A toy robot's right arm is a hollow shell split on its fore-and-aft middle plane, and this is the front half. From the shoulder's axis it turns on a 7.4 mm post between torso faces 9.8 mm apart, driven by a 2 mm thick lever that grips the hub from 1.3 to 3.3 mm in front of the split; torso lugs 4.6 mm wide, at 6 to 9.8 mm above and below the axis, must stop it 15 degrees either way with 49 N each. The hand's centre is 27.3 mm out and 28 down, tilted 21.5 degrees outward, and holds a clear dome with a 33.6 x 1.2 mm flange and a 1 mm lamp board, whose wires leave through the hub. A 1 mm trim panel is glued to this half's front; it has two slots 2.1 mm wide and two 1.8 mm pegs, which stand 10.8 mm out and 9.5 up, and 1 in and 14.5 up, from the hand's centre and along its tilt. This half carries 45 N of a 90 N pull, and 100,000 are needed a year.

Wires, lamp board and dome all have to be enclosed, so the half is an open ABS shell of 1.4 mm wall, moulded in its final colour and drawn straight off the split.

The hub reaches 4.7 mm from the split, 0.2 short of the torso's face. Its sleeve is 10.4 mm outside and 7.8 inside. Two shallow grooves in it take the noses of the lever's jaws, so the grip can click out if the arm is forced. Windows in the hub's face let the torso's lugs in and meet them after 15 degrees, so the stop force goes into the hub and not into the lever.

At the hand a groove about 2.5 mm high holds flange and board together, 2.2 mm in all, and a small key stops the board from turning. A 5 mm post takes one screw from the other half, and a peg hole keeps the halves in line. A second post squeezes the wires before they reach the moving shoulder.

CAD program (CadQuery, mm):

```python
"""Right arm front."""

from math import atan2, cos, degrees, radians, sin, tan
import cadquery as cq

WALL, RIB = 1.4, 1.2
PIN_DRAFT = 0.6
TUBE_DRAFT = 1.3
PLAY = 0.2
LEAD = 0.4
PILOT_D = 1.8
BOSS_D = 5.0
SPIGOT = 1.0
SHOULDER_X, SHOULDER_Z, BARREL_R = 42.5, 118, 11.8
HUB_HALF = 4.7
PIVOT_D = 7.4
SLEEVE_D = 10.4
CUFF, ARM_TILT = (27.3, -28), 21.5
BELL = [(18.8, 0), (16, 13.2), (8.4, 26), (0, 30)]
BEAD_R, BEAD = 18.4, 1.6
UPPER_ARM, UPPER_ARM_SIZE, UPPER_ARM_LEAN = (13.5, -2.7), (13.8, 8), 37
PANEL_SLOTS, PANEL_SLOT_WIDTH, PANEL_T = [((6.3, 10.3), (6.7, 15.5), (6.1, 20.5)), ((2.5, 11.6), (2.7, 15.5), (2.3, 19.1))], 2.1, 1.0
PANEL_PEGS = [(10.8, 9.5), (-1, 14.5)]
STUD_AT, STUD_D, STUD_LEAN = (15.1, 14.8), 12.6, 25
DOME_RIM_R = 15.5
DOME_FLANGE_R = 16.8
DOME_SEAT, HAND_BOARD_T = -0.4, 1.0
ARM_SCREW, ARM_JOINT_Y, ARM_PEGS = (-9, 12.5), -2, [(13, 6)]
WIRE_SLEEVE_AT = (11.5, -4)
WIRE_Y = 1
WIRE_GRIP = 1.3
HAND_BOARD_KEY = (3, 1.2)  # width and depth of the notches that keep the board from turning
LEVER_Y = (-3.3, -1.3)
JAW_NOSE = 0.4
JAW_FLANK = 30
JAW_NOSE_AT = 70
STOP_ANGLE, STOP_LUG, STOP_LUG_T = 15, (6, 9.8), 4.6  # an arm's turn from mid swing to its stops, either way; radii and width of the torso's four lugs at each shoulder
SLIDER_PEG = (25.5, 116)
PIN_LEAN = tan(radians(PIN_DRAFT))


def facing(y):
    """Workplane at y that looks forward: a positive extrusion runs to the front."""
    return cq.Workplane("XZ", origin=(0, y, 0))


def post(d, tip, root, at=(0, 0), draft=PIN_DRAFT):
    """A drafted post or core pin along Y: d across at its tip, wider toward its root."""
    length = abs(root - tip)
    return cq.Workplane(obj=cq.Solid.makeCone(
        d / 2, d / 2 + length * tan(radians(draft)), length,
        cq.Vector(at[0], tip, at[1]), cq.Vector(0, root - tip, 0)))


def lead_in(d, mouth, bottom, size=LEAD):
    """The chamfer at the mouth of a bore that runs from there toward `bottom`."""
    return cq.Workplane(obj=cq.Solid.makeCone(
        d / 2 + size, d / 2 - 0.1, size + 0.1,
        cq.Vector(0, mouth, 0), cq.Vector(0, bottom - mouth, 0)))


def pilot(mouth, bottom, at, d=PILOT_D):
    """The cored hole that a tapping screw cuts its thread in."""
    return post(d - abs(bottom - mouth) * PIN_LEAN, bottom, mouth, at)


def pin(d, start, end, at=(0, 0)):
    """A plain round peg or hole along Y, from start forward to end."""
    return facing(start).center(*at).circle(d / 2).extrude(start - end)


def blade(wide, high, tip, root, at, turn):
    """A drafted rib or slot along Y: wide (x) by high (z) at its tip, larger toward its root."""
    grow = 2 * abs(root - tip) * PIN_LEAN
    return (
        facing(tip).rect(wide, high)
        .workplane(offset=tip - root).rect(wide + grow, high + grow)
        .loft(ruled=True)
        .rotate((0, 0, 0), (0, 1, 0), turn)
        .translate((at[0], 0, at[1]))
    )


def seam_plane(x, z, turn):
    """Plane in the arm's seam that looks forward, its x axis turned up from the part's."""
    return cq.Plane(origin=(x, 0, z), xDir=(cos(radians(turn)), 0, sin(radians(turn))), normal=(0, -1, 0))


CUFF_PLANE = seam_plane(*CUFF, ARM_TILT)


def on_arm(out, up):
    """(x, z) from the shoulder of a place given from the cuff."""
    place = CUFF_PLANE.toWorldCoords((out, up))
    return place.x, place.z


def half_turn(outline):
    """Turn a closed outline about its plane's y axis, through the front."""
    return outline.revolve(180, (0, 0, 0), (0, -1, 0))


def half_turned(profile, plane):
    """The front half of a body of revolution that lies in the arm's seam, from corners (radius, height)."""
    corners = [(0, profile[0][1]), *profile, (0, profile[-1][1])]
    return half_turn(cq.Workplane(plane).polyline(corners).close())


def bell(inset=0.0, foot=0.0):
    """Front half of the flared forearm."""
    (base, _), waist, bend, (_, top) = BELL
    body = half_turn(
        cq.Workplane(CUFF_PLANE)
        .moveTo(base - inset, 0)
        .threePointArc((waist[0] - inset * 0.94, waist[1] - inset * 0.34), (bend[0] - inset * 0.78, bend[1] - inset * 0.63))
        .tangentArcPoint((0, top - inset), relative=False)
        .lineTo(0, 0)
        .close()
    )
    if foot:
        body = body.cut(
            cq.Workplane(CUFF_PLANE)
            .polyline([(0, -1), (base, -1), (base, foot + 0.2), (0, foot - 1.7)]).close()
            .revolve(360, (0, 0, 0), (0, 1, 0))
        )
    return body


def upper_arm(inset=0.0):
    long, wide = UPPER_ARM_SIZE[0] - inset, UPPER_ARM_SIZE[1] - inset
    return half_turn(
        cq.Workplane(seam_plane(*UPPER_ARM, UPPER_ARM_LEAN))
        .moveTo(0, -long)
        .ellipseArc(wide, long, -90, 90)
        .close()
    )


def panel_rib(marks, width):
    """A rib with round ends that follows the arc through three marks."""
    spine = cq.Edge.makeThreePointArc(*[cq.Vector(x, y, 0) for x, y in marks])

    def beside(t, out, on=0):
        along = spine.tangentAt(t)
        return (spine.positionAt(t) + along.cross(cq.Vector(0, 0, 1)) * (out * width / 2) + along * (on * width / 2)).toTuple()[:2]

    return (
        cq.Workplane(CUFF_PLANE).workplane(offset=5)
        .moveTo(*beside(0, 1))
        .threePointArc(beside(0.5, 1), beside(1, 1))
        .threePointArc(beside(1, 0, 1), beside(1, -1))
        .threePointArc(beside(0.5, -1), beside(0, -1))
        .threePointArc(beside(0, 0, -1), beside(0, 1))
        .close()
        .extrude(20)
    )


def arm_room():
    """Inside of the front half, with the groove for dome and light board and the opening toward the torso."""
    groove_top = DOME_SEAT + RIB + HAND_BOARD_T + 0.3
    groove = [(DOME_RIM_R + 0.1, -3), (DOME_RIM_R + 0.1, DOME_SEAT - 0.15), (DOME_FLANGE_R + 0.15, DOME_SEAT), (DOME_FLANGE_R + 0.15, groove_top - 0.06),
              (DOME_RIM_R - 0.3, groove_top + 0.14), (DOME_RIM_R - 0.3, groove_top + 2.2)]
    return (
        bell(WALL, groove_top + 1.6)
        .union(upper_arm(WALL))
        .cut(post(2 * (BARREL_R + 0.4 + RIB), 0, -15))
        .union(half_turned(groove, CUFF_PLANE))
        .union(pin(2 * (BARREL_R - WALL), 0, LEVER_Y[0]))
        .union(blade(9, 6.5, LEVER_Y[0], 0, (11.5, -3), 15))  # way for the wires
        .union(blade(9, 15.4, LEVER_Y[0], 0, (-9.5, -1), -6))  # way for the lever
    )


def arm_shell():
    """Front half of the left arm, without its fastenings."""
    shell = bell().union(upper_arm())

    # bead round the cuff
    shell = shell.union(half_turn(
        cq.Workplane(CUFF_PLANE)
        .moveTo(BEAD_R, 0.3 - BEAD)
        .threePointArc((BEAD_R + BEAD, 0.3), (BEAD_R, 0.3 + BEAD))
        .lineTo(0, 0.3 + BEAD)
        .lineTo(0, -BEAD - 0.3)
        .close()
    ))

    # ribs that stand in the panel's slots
    for marks in PANEL_SLOTS:
        shell = shell.union(panel_rib(marks, PANEL_SLOT_WIDTH - PLAY).intersect(bell(-PANEL_T)))

    stud_plane = seam_plane(*on_arm(*STUD_AT), ARM_TILT + STUD_LEAN - 90)
    shell = shell.union(half_turned([(STUD_D / 2, -2), (STUD_D / 2, 1.3), (STUD_D / 2 - 0.7, 2), (2, 2.3)], stud_plane))
    # slot across the stud
    shell = shell.cut(
        cq.Workplane(cq.Plane(origin=stud_plane.origin, xDir=(0, -1, 0), normal=stud_plane.xDir * -1))
        .polyline([(-1, 1.9), (STUD_D / 2 + 1, 1.3), (STUD_D / 2 + 1, 3), (-1, 3)]).close()
        .extrude(0.6, both=True)
    )

    shell = (
        shell
        .cut(post(2 * BARREL_R + 0.8, 0, -15))
        .union(post(2 * BARREL_R - 0.1, -HUB_HALF, 0))
        .union(upper_arm(0.3).intersect(post(2 * BARREL_R + 2, -HUB_HALF, 0)))  # web from the hub to the upper arm
        .cut(arm_room())
        .union(pin(SLEEVE_D, 0, -HUB_HALF))
        .cut(pin(PIVOT_D + 0.4, 0, -HUB_HALF))
        .cut(lead_in(PIVOT_D + 0.4, -HUB_HALF, 0))
    )

    # windows for the torso's stop lugs
    lean = tan(radians(STOP_ANGLE))
    apex = STOP_LUG_T / 2 / sin(radians(STOP_ANGLE))
    window = (
        facing(LEVER_Y[0])
        .circle(BARREL_R - WALL).circle(STOP_LUG[0] - 0.4)
        .extrude(HUB_HALF)
        .intersect(
            facing(LEVER_Y[0])
            .polyline([(-apex * lean, 0), (apex * lean, 0), (20 * lean, 20 - apex), (-20 * lean, 20 - apex)]).close()
            .extrude(HUB_HALF)
        )
    )
    shell = shell.cut(window).cut(window.mirror("XY"))

    # key for the hand board
    key_high = HAND_BOARD_T + 0.6
    return shell.union(
        cq.Workplane(CUFF_PLANE)
        .workplane(offset=DOME_FLANGE_R - HAND_BOARD_KEY[1] + PLAY)
        .center(0, DOME_SEAT + RIB + 0.1 + key_high / 2)
        .rect(HAND_BOARD_KEY[0] - PLAY, key_high)
        .extrude(HAND_BOARD_KEY[1] + PLAY)
    )


def make_left_arm_front():
    screw = on_arm(*ARM_SCREW)
    pegs = [on_arm(*peg) for peg in ARM_PEGS]

    arm = arm_shell()
    inside = bell(WALL / 2)
    arm = arm.union(post(BOSS_D, ARM_JOINT_Y + SPIGOT, -20, screw).intersect(inside))
    for peg in pegs:
        arm = arm.union(post(4.2, 0, -20, peg).intersect(inside))
    arm = arm.union(post(2.6, WIRE_Y - WIRE_GRIP / 2, LEVER_Y[0] - 0.5, WIRE_SLEEVE_AT, TUBE_DRAFT))

    # grooves for the lever's jaws
    for side in (-1, 1):
        arm = arm.cut(jaw_nose(0.02).rotate((0, 0, 0), (0, -1, 0), lever_droop() + side * JAW_NOSE_AT))

    arm = arm.cut(pilot(ARM_JOINT_Y + SPIGOT, -11, screw))
    for peg in pegs:
        arm = arm.cut(post(2.1, -9, 0, peg))
    for peg in PANEL_PEGS:
        arm = arm.cut(pin(1.9, -9.5, -20, on_arm(*peg)))
    return arm


def make_right_arm_front():
    return make_left_arm_front().mirror("YZ")


def lever_droop():
    """Droop of an arm lever, from the shoulder to the peg in the torso that swings it."""
    return degrees(atan2(SHOULDER_Z - SLIDER_PEG[1], SHOULDER_X - SLIDER_PEG[0]))


def jaw_nose(grow=0.0):
    """One of the two blunt noses that reach into the hub's sleeve; they lie across it, so that neither jaw wraps itself tight."""
    tip, long = SLEEVE_D / 2 - JAW_NOSE - grow, JAW_NOSE + 0.4
    wide = long / tan(radians(JAW_FLANK))
    return facing(0).polyline([(tip, 0), (tip + long, -wide), (tip + long, wide)]).close().extrude(-LEVER_Y[0])


result = make_right_arm_front()
```
